Under the base of a table-mounted arm is a hatch, through which the first motor is fitted. It needs a lid that keeps dust out and fingers away from the wiring.

From the arm's first axis, with y to the rear, the hatch spans x ±60 and y -60 to 160. The face round it is milled 5 mm above the table, in a channel 146 mm wide that is open at both ends. M4 threads go right through this face at x ±66.5, y -35, 55 and 150. The arm stands flat on the table, so nothing may touch the tabletop, screw heads included.

The lid bears only its own weight. It comes off only when the arm is off its table. We build 1,500 arms a year.

A flat lid with no load calls for the cheapest flat piece: 1.5 mm DC01, laser cut and zinc plated. Plastic sheet would also close the hole, but steel keeps the enclosure metal all round.

The 5 mm under the base decides the thickness. The plate takes 1.5 mm and an M4 button head 2.2 mm, which leaves 1.3 mm above the table. A cap head, 4 mm high, would touch.

The plate is 144 mm wide, so it drops into the 146 mm channel with 1 mm on each side. At 236 mm long it overlaps the hatch by 8 mm at the ends and 12 mm at the sides. Six 4.5 mm holes match the threads. The corners have an 8 mm radius.

The part in CadQuery (millimetres):

```python
"""Floor plate."""

import cadquery as cq

CLEARANCE = {2: 2.4, 3: 3.4, 4: 4.5, 5: 5.5, 6: 6.6, 8: 9}
FOOT_RELIEF_HALF = 73  # to take the floor plate
HATCH_FRONT, HATCH_REAR = -60, 160
HATCH_SCREWS = [(x, y) for x in (-66.5, 66.5) for y in (-35, 55, 150)]
PANEL_THICK = 1.5

plate = (
    cq.Workplane("XY")
    .center(0, (HATCH_FRONT + HATCH_REAR) / 2)
    .rect(2 * (FOOT_RELIEF_HALF - 1), HATCH_REAR - HATCH_FRONT + 2 * 8)
    .extrude(PANEL_THICK)
    .edges("|Z")
    .fillet(8)
)
holes = cq.Workplane("XY").pushPoints(HATCH_SCREWS).circle(CLEARANCE[4] / 2).extrude(PANEL_THICK)

result = plate.cut(holes)
```
